A pneumatic actuator turns the handwheel of a gas cylinder. It sits on a ring above the wheel, and two posts carry this ring from a clamp on the cylinder's neck. This is one post.

Heights are from the clamp's top face.
- Clamp: aluminium, 20 thick, with an M8 thread right through, 75 from the cylinder's axis.
- Ring: 5 thick, underside at 120, with a 16 mm hole for the post. It must shift 4 mm any way to centre on the wheel, and is then clamped by hand with a 2 mm washer and a knurled M8 nut 18.4 high.
- A plate of 110 diameter turns about the cylinder's axis beside the post.
- Load: 8 N m of torque on posts 150 apart, plus half of a 60 N hand force: 53 + 30 = 83 N sideways at 122.5.
- Indoors, handled at cylinder changes.
- 800 a year, four per cabinet.

The side load bends the post most at its foot: 83 x 122.5 = 10.2 N m. An M8 stud alone could not take this, since its 6.1 mm undercut would see 10,200/22.6 = 450 MPa. So the post has a broad shoulder, tightened hard onto the clamp. The moment then levers over an edge 9.5 mm from the axis and adds only 10,200/9.5 = 1,070 N of pull in the stud, or 36 MPa.

Hexagon bar 19 across flats gives that shoulder, and a spanner grip without any milling. Free-cutting 303 turns quickly and needs no coating. The corners still clear the turning plate by 9 mm, or by 5 with the ring fully shifted.

The body is 120 long, the height of the ring. The lower stud is 14 long; after a 2.5 undercut, which lets the shoulder seat, 11.5 mm of thread holds in the aluminium. The upper stud is 24: 5 for the ring, 2 for the washer and 17 for the nut. At 8 mm in a 16 mm hole it gives the ring its 4 mm of float.

CAD program (FreeCAD, mm):

```python
"""Actuator post."""

import math

import FreeCAD as App
import Part
from FreeCAD import Vector

PITCH = {3: 0.5, 4: 0.7, 5: 0.8, 6: 1, 8: 1.25, 12: 1.75}
SENSOR_NOSE = 9
SENSOR_GAP = 1
CLAMP_T = 20
CLAMP_Z = -25
POST_AF = 19
POST_STUD = 8
POST_THREAD = 14
POST_TOP = 24
DRIVE_Z = 99
DRIVE_T = 5
FLAG_SCREW = 6
RING_T = 5
HEAD_Z = DRIVE_Z + DRIVE_T + FLAG_SCREW + SENSOR_GAP + SENSOR_NOSE
RING_Z = HEAD_Z - RING_T
POST_L = RING_Z - CLAMP_Z - CLAMP_T


def hexagon(flats, z0, z1):
    r = flats / 2 / math.cos(math.radians(30))
    angles = [math.radians(60 * i) for i in range(6)]
    points = [Vector(r * math.cos(a), r * math.sin(a), z0) for a in angles]
    outline = Part.makePolygon([*points, points[0]])
    return Part.Face(outline).extrude(Vector(0, 0, z1 - z0))


def turned(z, *steps):
    """Steps of (diameter, up to z), from z upward."""
    cylinders = []
    for d, top in steps:
        cylinders.append(Part.makeCylinder(d / 2, top - z, Vector(0, 0, z)))
        z = top
    return cylinders[0].multiFuse(cylinders[1:])


def relief(d, shoulder):
    """The step (diameter, up to z) of the undercut above a shoulder at which a male thread ends."""
    pitch = PITCH[d]
    return d - 1.5 * pitch, shoulder + max(2 * pitch, 1.5)


def top_edges(part):
    return max(part.Faces, key=lambda f: f.CenterOfMass.z).OuterWire.Edges


def bottom_edges(part):
    return min(part.Faces, key=lambda f: f.CenterOfMass.z).OuterWire.Edges


neck = -2 * PITCH[POST_STUD]
post = hexagon(POST_AF, 0, POST_L)
post = post.fuse(
    turned(-POST_THREAD, (POST_STUD, neck), relief(POST_STUD, POST_L), (POST_STUD, POST_L + POST_TOP))
).removeSplitter()
post = post.makeChamfer(0.7, bottom_edges(post) + top_edges(post))

result = post
Part.show(result)
```
